This plate carries a 23 kg wafer robot and its lift drive; 200 a year. In mm from its middle (x right, y back) it takes M10x1.25 levelling screws at (±96, ±96); uprights at x ±92 with M5 screws at y ±22 and ±46, the right one on 4 mm dowels at y ±34, the left one free to shift 0.3; a ball screw at (5, 81.5) with 600 N thrust, its 26 mm bearings starting 6.5 above the underside with an 18 mm lock nut below them, and four M3 cap screws on a 34 circle, at 45° to x and y; a motor stand that shifts 0.5, M4 at (-68.1, 81.2), (-70.7, 51.6), (-47.3, 43.9); a 60 mm fan, M4 at (±25, ±25); and 10 mm bumpers at (±64, ±21). M4 threads go at (37, 91.8), (61, 91.8), (33, 72), and M3 at (±8, -99.3), (71.8, 49.1), (49.1, 71.8), (81.3, 58.7), (58.7, 81.3), while pulleys at (-24.9, -70.2) and (54.6, -65.1), needing circles of 53 and 24, sink with their shafts to 12.5 above the underside.

The plate sets the ball screw's place relative to the dowelled upright, so I mill the bearing seat and the dowel holes from the top in one set-up. It is 6061, 214 mm square and 16 mm thick. The bearing seat goes 9.5 mm deep and ends on a shoulder round a 23 mm hole, with 6.5 mm of metal under the rings for the thrust.

Screws for uprights, stand and cap come from below, in counterbores deep enough to keep their heads inside the plate. The left upright's holes are 0.6 mm wider than the right one's, and the stand's are 1 mm over normal clearance, which gives the shifts asked for. A pocket 4 mm deep lets the pulleys and their shafts down with 0.5 mm to spare. The fan blows through a 57 mm hole. The levelling threads run through the full 16 mm.

The model, in FreeCAD:

```python
"""Base plate."""

import math
import FreeCAD as App
import Part
from FreeCAD import Vector

UP, DOWN = Vector(0, 0, 1), Vector(0, 0, -1)


def polar(r, angle, centre=(0, 0)):
    return (centre[0] + r * math.cos(math.radians(angle)), centre[1] + r * math.sin(math.radians(angle)))


def circle_of(count, diameter, first=0, centre=(0, 0)):
    return [polar(diameter / 2, first + 360 * k / count, centre) for k in range(count)]


def four(x, y):
    return [(x, y), (-x, y), (-x, -y), (x, -y)]


def turn_by(points, angle, shift=(0, 0)):
    return [polar(math.hypot(x, y), math.degrees(math.atan2(y, x)) + angle, shift) for x, y in points]


THREAD = {2.5: (0.45, 2.05, 2.9, 5.2, 4.5, 2), 3: (0.5, 2.5, 3.4, 6.2, 5.5, 2.5), 4: (0.7, 3.3, 4.5, 7.8, 7, 3),
          5: (0.8, 4.2, 5.5, 9.5, 8.5, 4), 6: (1, 5, 6.6, 11, 10, 5), 8: (1.25, 6.8, 9, 14, 13, 6), 10: (1.25, 8.8, 11, 17.5, 16, 8)}
DRILL_POINT = 0.3             # height of a 118 deg point, in diameters
PIN_SLIP = 0.02
LEAD_IN = 0.5
B7000 = (10, 26, 8)
SIDES = (-1, 1)
BASE, BASE_T, BASE_R = 214, 16, 5
BODY = 210
COVER_T = 1.2
INSIDE = BODY / 2 - COVER_T
COVER_BLOCK = (24, 9, 12)
COVER_BLOCK_AT = (0, COVER_BLOCK[1] / 2 - INSIDE)
COVER_BLOCK_SCREWS = [(-8, 0), (8, 0)]
LEVELLERS = four(96, 96)
LEVELLER_D = 10
POST_X = 92
POST_SCREW_Y, POST_DOWEL_Y = (-46, -22, 22, 46), (-34, 34)
POST_DOWELS = [(POST_X, y) for y in POST_DOWEL_Y]      # the right upright is the datum
POST_PLAY = (0.6, 0)                # the left one floats on its screws until the carriage has set its rail parallel
FAN_HOLE = 57
FAN_SCREWS = four(25, 25)
BUMPERS = four(64, 21)
BUMPER_D = 10
BUMPER_SUNK = 5
PULLEY_ROOM = (53, 24, 4)
EARTH_AT = (33, 72)
PANEL_X = 49
PANEL_SCREWS = [(PANEL_X - 12, INSIDE - 12), (PANEL_X + 12, INSIDE - 12)]
DIAGONAL = 45                       # the relays are screwed down in this corner: x along the diagonal, y across it
RELAY_X = (85.5, 99)
RELAY_SCREWS = [(0, -16), (0, 16)]
MOTOR_OUT, Z_MOTOR_ANGLE, T_MOTOR_ANGLE = 85, 130, 310
Z_MOTOR, T_MOTOR = polar(MOTOR_OUT, Z_MOTOR_ANGLE), polar(MOTOR_OUT, T_MOTOR_ANGLE)
STAND_SCREWS = [(21, 0), (0, 21), (-21, 8)]
SCREW_AT = (5, 81.5)
SCREW_BEARING_Z = 6.5
LOCK_NUT_HOLE = 23
CAP_SCREWS = circle_of(4, 34, 45)
COUNTER_OUT = 74.5
COUNTER_ANGLE = 250.5
COUNTER_AT = polar(COUNTER_OUT, COUNTER_ANGLE)


def seat(point, way):
    """Where a drill or a screw enters, and the way it goes in."""
    return App.Placement(Vector(*point), App.Rotation(DOWN, way))


def seats(points, z, way=DOWN):
    return [seat((x, y, z), way) for x, y in points]


def bore(places, *steps):
    """A stepped hole: (diameter, depth) from the mouth inward."""
    outline = [Vector(0, 0, 0), *(Vector(d / 2, 0, -depth) for d, depth in steps)]
    if steps[-1][0]:
        outline.append(Vector(0, 0, -steps[-1][1]))
    face = Part.Face(Part.makePolygon(outline + outline[:1]))
    cutter = face.revolve(Vector(0, 0, 0), Vector(0, 0, 1), 360)
    return [cutter.transformed(place.toMatrix()) for place in places]


def drilled(places, d, depth):
    return bore(places, (d, 0), (d, depth))


def tapped(places, size, engaged):
    """A blind thread for a screw that goes so far in."""
    pitch, core = THREAD[size][:2]
    thread, hole = engaged + 1.6 * pitch, engaged + 3.6 * pitch
    return bore(places, (size, 0), (size, thread), (core, thread), (core, hole), (0, hole + DRILL_POINT * core))


def counterbored(places, size, sunk, depth, play=0):
    hole, head = (d + play for d in THREAD[size][2:4])
    return bore(places, (head, 0), (head, sunk), (hole, sunk), (hole, depth))


def housing(places, d, depth, *beyond):
    """A bearing seat or pilot recess with its lead-in; beyond: the diameter and depth of the hole under its shoulder."""
    return bore(places, (d + 2 * LEAD_IN, 0), (d, LEAD_IN), (d, depth), *([(beyond[0], depth), beyond] if beyond else []))


def wrap(*wheels):
    """The face inside a line drawn taut round circles (x, y, r), anticlockwise; a negative r presses on it from outside."""
    heads = [math.degrees(math.atan2(b[1] - a[1], b[0] - a[0]) - math.acos((a[2] - b[2]) / math.dist(a[:2], b[:2]))) for a, b in zip(wheels, wheels[1:] + wheels[:1])]
    edges = []
    for k, (x, y, r) in enumerate(wheels):
        after = wheels[(k + 1) % len(wheels)]
        sweep = (heads[k] - heads[k - 1]) % 360 - (360 if r < 0 else 0)
        arc = [Vector(*polar(r, heads[k - 1] + sweep * f, (x, y)), 0) for f in (0, 0.5, 1)]
        edges += [Part.Arc(*arc).toShape(), Part.makeLine(arc[2], Vector(*polar(after[2], heads[k], after[:2]), 0))]
    return Part.Face(Part.Wire(edges))


RELAY_BOLTS = [p for x in RELAY_X for p in turn_by(RELAY_SCREWS, DIAGONAL, polar(x, DIAGONAL))]
STAND_BOLTS = turn_by(STAND_SCREWS, Z_MOTOR_ANGLE, Z_MOTOR)

plate = Part.makeBox(BASE, BASE, BASE_T, Vector(-BASE / 2, -BASE / 2, 0))
uprights = [e for e in plate.Edges if abs(e.CenterOfMass.z - BASE_T / 2) < 0.01]
plate = plate.makeFillet(BASE_R, uprights)
# The outer edges of the bottom and top faces
rims = [e for e in plate.Edges if abs(e.CenterOfMass.z - BASE_T / 2) > BASE_T / 2 - 0.01]
plate = plate.makeChamfer(LEAD_IN, rims)

# under the T belt and its pulleys
room = wrap((*COUNTER_AT, PULLEY_ROOM[0] / 2), (*T_MOTOR, PULLEY_ROOM[1] / 2))
plate = plate.cut(room.translated(Vector(0, 0, BASE_T)).extrude(Vector(0, 0, -PULLEY_ROOM[2])))

holes = drilled(seats(LEVELLERS, BASE_T), LEVELLER_D, BASE_T)
holes += drilled(seats([(0, 0)], BASE_T), FAN_HOLE, BASE_T)
holes += housing(seats([SCREW_AT], BASE_T), B7000[1], BASE_T - SCREW_BEARING_Z, LOCK_NUT_HOLE, BASE_T)
holes += drilled(seats(BUMPERS, BASE_T), BUMPER_D, BUMPER_SUNK)
holes += drilled(seats(POST_DOWELS, BASE_T), 4 + PIN_SLIP, BASE_T)
holes += tapped(seats([*FAN_SCREWS, *PANEL_SCREWS, EARTH_AT], BASE_T), 4, 7.2)
holes += tapped(seats(turn_by(COVER_BLOCK_SCREWS, 0, COVER_BLOCK_AT) + RELAY_BOLTS, BASE_T), 3, 8)
for s, play in zip(SIDES, POST_PLAY):
    holes += counterbored(seats([(s * POST_X, y) for y in POST_SCREW_Y], 0, UP), 5, 5.5, BASE_T, play)
holes += counterbored(seats(STAND_BOLTS, 0, UP), 4, 4.4, BASE_T, play=1)      # the stand slides to tighten the belt
holes += counterbored(seats(turn_by(CAP_SCREWS, 0, SCREW_AT), 0, UP), 3, 3.2, BASE_T)

result = plate.cut(holes)
Part.show(result)
```
